A hydraulic motor stands on the neck of a submersible pump, and the joint between them must keep 3 bar of sludge out of the greased bearings. Both faces are 66 mm squares, the neck's with its corners rounded to 78 diameter. The neck's bore opens at 48.2, and four M6 screws pass on a 46 mm square. The motor's 47 mm spigot bottoms inside and leaves the faces 1.6 apart, whatever the screws do. One per pump, 60 a year.

The gap is fixed at 1.6, so the seal has to be soft enough to fill it and thick enough to press back. A 2 mm nitrile sheet is squeezed by 20 percent, and nitrile stands grease and oil. A paper gasket would need the screws to press it, and here they can't.

The outline follows the neck: a 65 mm square, 0.5 inside the faces on each side, with its corners cut to 78 diameter. The 48.4 hole just clears the mouth of the bore. That leaves 8 mm of width along the sides, and 5 mm between the bore and the 6.6 screw holes. Rubber keeps its volume, so the squeeze spreads the sides from 8.3 to about 10.4 mm. The inner edge swells over the mouth until it meets the motor's spigot, 0.7 away, and the spigot keeps it out of the bearings.

It is laser-cut from sheet. A cutting die would be quicker per piece, but 60 a year don't repay it.

CAD program (build123d, mm):

```python
"""Motor gasket."""

from build123d import *

GASKET = 2
CLEAR = {3: 3.4, 4: 4.5, 5: 5.5, 6: 6.6, 8: 9, 10: 11, 12: 13, 16: 17}  # clearance holes
BEARING_D = 47
NECK_D = 78
NECK_FLATS = 66
PUMP_MOTOR_BOLTS = 46


def corners(x, y, centre=(0, 0)):
    return [(centre[0] + i * x / 2, centre[1] + j * y / 2) for i in (-1, 1) for j in (-1, 1)]


with BuildPart() as gasket:
    with BuildSketch():
        Circle(NECK_D / 2)
        Rectangle(NECK_FLATS - 1, NECK_FLATS - 1, mode=Mode.INTERSECT)
        Circle(BEARING_D / 2 + 0.7, mode=Mode.SUBTRACT)
        with Locations(*corners(PUMP_MOTOR_BOLTS, PUMP_MOTOR_BOLTS)):
            Circle(CLEAR[6] / 2, mode=Mode.SUBTRACT)
    extrude(amount=GASKET)

result = gasket.part
```
